On top of a roller's exhaust stack, one piece has to centre the hot tailpipe in its outer sleeve, carry it, and let warm air out. Thirty a year.

Everything is round and shares one vertical axis.

- Tailpipe: steel, 108 mm outside diameter, passing straight through.
- Sleeve: steel tube, 240 mm outside diameter with a 3 mm wall; the piece closes its top end.
- Lagging on the tailpipe, 168 mm in diameter, ends 8 mm below the sleeve's top.
- Air rising between lagging and sleeve keeps the sleeve below 80 °C; give it at least 4,500 mm2 of outlet.
- The tailpipe hangs only from this piece. With its fittings it weighs about 8.5 kg, at 3 g.
- Exhaust heat, rain and vibration.

One flat ring can do all three jobs. It is laser-cut from 3 mm S235, close to the wall thickness of both tubes, so the welds heat both sides evenly. The bore is 108.2 mm, which lets the tailpipe slide through and be welded all round. The outside is 250 mm, so a 5 mm ledge stands past the sleeve for a fillet weld.

For the air I cut twelve 24 mm holes on a 200 mm circle. They lie between 88 and 112 mm from the axis, just outside the lagging at 84 mm and inside the sleeve's bore at 117 mm, so nothing covers them. Together they open 12 x 452.4 = 5,430 mm2. Between neighbouring holes 28 mm of plate remain, and these twelve webs carry the tailpipe's 250 N at 3 g without effort.

CAD program (build123d, mm):

```python
"""Stack cap."""

import math
from build123d import *

def sin(a):
    return math.sin(math.radians(a))


def cos(a):
    return math.cos(math.radians(a))


T3 = 3.04
FIT_UP = 0.1  # gap at a round welded seam
STACK_TUBE = (240, 3)
TAILPIPE = (108, 3)
STACK_VENTS = (24, 200, 12)


def circle_of(pcd, count, start=None, z=0):
    """Places on a pitch circle; they straddle the x axis unless start is given."""
    start = 180 / count if start is None else start
    return [Pos(pcd / 2 * cos(a), pcd / 2 * sin(a), z) for a in (start + 360 * k / count for k in range(count))]


def holes(d, places):
    """Through holes along z."""
    with Locations(*places):
        Hole(d / 2)


def ring(outer, inner, length):
    with BuildPart() as piece:
        with BuildSketch():
            Circle(outer / 2)
            Circle(inner / 2, mode=Mode.SUBTRACT)
        extrude(amount=length)
    return piece.part


with BuildPart() as cap:
    add(ring(STACK_TUBE[0] + 10, TAILPIPE[0] + 2 * FIT_UP, T3))
    holes(STACK_VENTS[0], circle_of(*STACK_VENTS[1:]))

result = cap.part
```
